Each folding propeller blade of a drone swings by hand about this piece, and at 4,900 rpm pulls on it sideways with 1,150 N. The blade's eye is glass-filled nylon, 8 mm long with an 8.2 mm hole, and lies between two nylon washers on the same piece, each 1 mm thick with an 8.4 mm hole; hub and top plate, both aluminium, face each other 10.3 mm apart, and each has a round seat 8 mm in diameter and 1.5 mm deep on the same axis, with an M4 bolt running through that must be tightened fully without pinching the blade. It works in rain, and eight go into each of 400 drones a year, so 3,200.

The bolt should clamp metal to metal, so the bush is a distance piece as well as a pivot. It is 10.3 + 2 x 1.5 = 13.3 mm long and bottoms in both seats; the blade keeps its play however hard the bolt is tightened.

Seated at both ends, it carries the pull in double shear. With 7.97 mm outside and 4.1 mm inside, the section is 36.7 mm², and 1,150 / (2 x 36.7) = 16 MPa. Bending between the seats adds about 50 MPa, still low for stainless steel. On the nylon the pressure is 1,150 / (8 x 7.97) = 18 MPa.

Type 303 stainless resists rain and turns easily, which helps at 3,200 a year: one bar, one drill, two ends. The outside leaves 0.03 mm in the seats, so the blade's axis stays true, and 0.23 mm in the eye, so it swings freely. Both ends have a 0.2 mm chamfer to find the seats.

The part in CadQuery (millimetres):

```python
"""Blade bush."""

import cadquery as cq

EYE_T = 8
BUSH_SEAT_D = 8
BUSH_SEAT = 1.5
WASHER_T = 1
END_PLAY = 0.3
HUB_GAP = END_PLAY + EYE_T + 2 * WASHER_T
BUSH_D, BUSH_L, BUSH_BORE = BUSH_SEAT_D - 0.03, HUB_GAP + 2 * BUSH_SEAT, 4.1  # the bolt tightens on it, not on the blade

bush = (
    cq.Workplane("XY")
    .circle(BUSH_D / 2)
    .circle(BUSH_BORE / 2)
    .extrude(BUSH_L)
    .edges(cq.selectors.RadiusNthSelector(-1))
    .chamfer(0.2)
)

result = bush
```
